The long body of a motorized slide carries two guide rails, 15 mm wide, at x ±41 and height 22, with M4 screws every 60 mm from y 37 to 637, counted from the body's front end; bearing supports stand at the same height, with M5 screws at x ±42.5, y 9, 664 and 702, and 6 mm dowels at y 683. End plates 720 mm apart take M4 screws at x ±63, height 45, and x ±44.5, height 6; M6 screws at x ±20, y 90, 270, 450 and 630 hold the floor down on an earthed sub-plate of bare aluminium; sensors slide along the left side at height 20 on M3 nuts for a 5 mm slot. Guide blocks reach out to x ±58, a nut carrier 42 mm wide hangs down to height 16, the table's wings pass over the sides at height 52, the loaded table weighs 92 kg, and 300 bodies are needed a year.

The section is the same over all 720 mm, and a solid bar of its outside size would weigh 13 kg. At 300 a year an extrusion die is worth paying for, so the body is a 6063 profile, machined only where accuracy or holes call for it, then anodised with its underside masked, so that it is earthed through the sub-plate.

Each rail stands on a solid pillar 11.5 mm wide, deep enough for 8 mm of M4 thread. A milled shoulder 2 mm high at x ±48.5 gives the rail its line. Between the pillars the floor is 6 mm thick and leaves 10 mm under the nut carrier.

The side walls start at x ±59, 1 mm outside the blocks, and end at 49.5 mm, 2.5 mm below the wings. Their skins are 3.5 mm, but the top edge thickens to 8.5 mm to hold the upper end-plate screws. The sensor slot is part of the profile and costs no milling. It appears on both sides because the section is symmetrical.

CAD program (CadQuery, mm):

```python
"""Base.

The solid's y = 0 lies at the middle of its length, so the front end is at y -360; z = 0 is the underside.
RAIL_Y, TAIL_Y, HOUSING_Y, BASE_END and MIDDLE count from the front end plate's outer face, 10 mm before the body's front end.
"""

import cadquery as cq

TAP_DRILL = {3: 2.5, 4: 3.3, 5: 4.2, 6: 5}
CLEAR = {2.5: 2.9, 3: 3.4, 4: 4.5, 5: 5.5, 6: 6.6}
UNDER_TAP = 2  # drilled hole below a blind thread
UNDER_REAM = 0.5
REAM_STOCK = 0.2
DOWEL_TIGHT = 0.02  # a pressed m6 dowel's hole is reamed so much under size; the part that lifts off it has H7
LEAD_IN = 0.5


def mirrored(points):
    """The points on the left, then on the right."""
    return [(side * x, v) for side in (-1, 1) for x, v in points]


def spaced(middle, pitch, count):
    return [middle + pitch * (k - (count - 1) / 2) for k in range(count)]


BODY_W, WALL_H, WALL_R = 135, 49.5, 4.5
CAP_T = 10
BASE_L = 720
BASE_END = CAP_T + BASE_L
MIDDLE = CAP_T + BASE_L / 2
CAP_SCREWS = mirrored([(BODY_W / 2 - WALL_R, WALL_H - WALL_R), (44.5, 6)])
CAP_THREAD = 12
DOWEL_D = 6
DOWEL_IN = 8
BASE_SCREWS = mirrored([(20, y) for y in spaced(0, 180, 4)])
RAIL_X, RAIL_Z = 41, 22
RAIL_W = 15
RAIL_Y = 347
RAIL_HOLES = spaced(0, 60, 11)
RAIL_THREAD = 8
RAIL_SCREWS = mirrored([(RAIL_X, RAIL_Y + y) for y in RAIL_HOLES])
FLOOR_T, SKIN_T, WALL_IN = 6, 3.5, 59
PEDESTAL_IN, SEAT_IN, LEDGE_Z = 37, 33, 24
SHOULDER_X = RAIL_X + RAIL_W / 2
SLOT_Z, SLOT_W, SLOT_LIP, SLOT_DEEP, SLOT_ROOM = 20, 5.2, 1.8, 6.3, 8.8  # slot 5 of the 20 series
LINE_PITCH, LINE_DEEP = 21, 0.5  # a fine groove above and below the slot
FOOT_ROW = 42.5
FOOT_THREAD = 9.5
TAIL_T = 18
TAIL_Y = CAP_T + TAIL_T / 2
TAIL_SCREWS = mirrored([(FOOT_ROW, 0)])
HOUSING_L = 64
HOUSING_Y = BASE_END - HOUSING_L
HOUSING_SCREWS = mirrored([(FOOT_ROW, 8), (FOOT_ROW, 46)])
HOUSING_DOWELS = mirrored([(FOOT_ROW, 27)])


def tapped(size, depth):
    """The cboreHole sizes of a blind thread."""
    return TAP_DRILL[size], size, depth, depth + UNDER_TAP


def outline(corners):
    """A closed wire through corners (u, v) or (u, v, radius)."""
    wire = cq.Wire.makePolygon([cq.Vector(*corner[:2]) for corner in corners], close=True)
    for u, v, radius in (corner for corner in corners if len(corner) == 3):
        point = cq.Vector(u, v)
        vertex = min(wire.Vertices(), key=lambda p: (p.Center() - point).Length)
        wire = wire.fillet2D(radius, [vertex])
    return wire


def both_halves(corners):
    return [*corners, *[(-u, *rest) for u, *rest in reversed(corners)]]


def base_section():
    """The extrusion."""
    side, web = BODY_W / 2, BODY_W / 2 - SKIN_T
    lip, back = side - SLOT_LIP, side - SLOT_DEEP
    under_slot, over_slot = spaced(SLOT_Z, SLOT_ROOM + 2 * SKIN_T, 2)
    low_line, high_line = ([(side, z - LINE_DEEP), (side - LINE_DEEP, z), (side, z + LINE_DEEP)] for z in spaced(SLOT_Z, LINE_PITCH, 2))
    half_slot = [(side, SLOT_W / 2), (lip, SLOT_W / 2), (lip, SLOT_ROOM / 2), (back, SLOT_ROOM / 2)]
    slot = [(x, SLOT_Z - h) for x, h in half_slot] + [(x, SLOT_Z + h) for x, h in reversed(half_slot)]
    bulb = WALL_H - 2 * WALL_R
    outside = [(side, 0, 0.4), *low_line, *slot, *high_line, (side, WALL_H, WALL_R)]
    inside = [(WALL_IN, WALL_H, 1), (WALL_IN, bulb, 1), (web, bulb - 4, 2), (web, over_slot, 1.5), (WALL_IN, over_slot, 1), (WALL_IN, LEDGE_Z, 1)]
    pedestal = [(SHOULDER_X, LEDGE_Z), (SHOULDER_X, RAIL_Z), (SEAT_IN, RAIL_Z),
                (SEAT_IN, RAIL_Z - SKIN_T, 1), (PEDESTAL_IN, RAIL_Z - 2 * SKIN_T, 2), (PEDESTAL_IN, FLOOR_T, 3)]
    void = [(SHOULDER_X, SKIN_T, 2), (web, SKIN_T, 2), (web, under_slot, 1.5), (back - 3, under_slot, 1.5), (back - 3, LEDGE_Z - SKIN_T, 2),
            (SHOULDER_X + SKIN_T, LEDGE_Z - SKIN_T, 2), (SHOULDER_X, LEDGE_Z - 2 * SKIN_T, 2)]
    return (
        cq.Sketch()
        .face(outline(both_halves(outside + inside + pedestal)))
        .face(outline(void), mode="s")
        .face(outline(both_halves(void)[len(void):]), mode="s")
    )


BASE_FOOT_HOLES = [(x, y + TAIL_Y) for x, y in TAIL_SCREWS] + [(x, y + HOUSING_Y) for x, y in HOUSING_SCREWS]

base = cq.Workplane("XZ", origin=(0, BASE_L / 2, 0)).placeSketch(base_section()).extrude(BASE_L)

# rail and foot threads
base = (
    base.copyWorkplane(cq.Workplane("XY", origin=(0, -MIDDLE, RAIL_Z)))
    .pushPoints(RAIL_SCREWS)
    .cboreHole(*tapped(4, RAIL_THREAD))
    .pushPoints(BASE_FOOT_HOLES)
    .cboreHole(*tapped(5, FOOT_THREAD))
)

# reamed dowel holes with a lead-in
dowel_hole = DOWEL_D - DOWEL_TIGHT
base = (
    base.copyWorkplane(cq.Workplane("XY", origin=(0, HOUSING_Y - MIDDLE, RAIL_Z)))
    .pushPoints(HOUSING_DOWELS)
    .cskHole(dowel_hole, dowel_hole + 2 * LEAD_IN, 90, DOWEL_IN)
    .pushPoints(HOUSING_DOWELS)
    .hole(round(dowel_hole - REAM_STOCK, 1), DOWEL_IN + UNDER_REAM)
)

# screw holes through the floor
base = (
    base.copyWorkplane(cq.Workplane("XY", origin=(0, 0, FLOOR_T)))
    .pushPoints(BASE_SCREWS)
    .hole(CLEAR[6], FLOOR_T)
)

# end plate threads, front and rear
for end in (-1, 1):
    end_plane = cq.Plane(origin=(0, end * BASE_L / 2, 0), xDir=(-end, 0, 0), normal=(0, end, 0))
    base = (
        base.copyWorkplane(cq.Workplane(end_plane))
        .pushPoints(CAP_SCREWS)
        .cboreHole(*tapped(4, CAP_THREAD))
    )

result = base
```
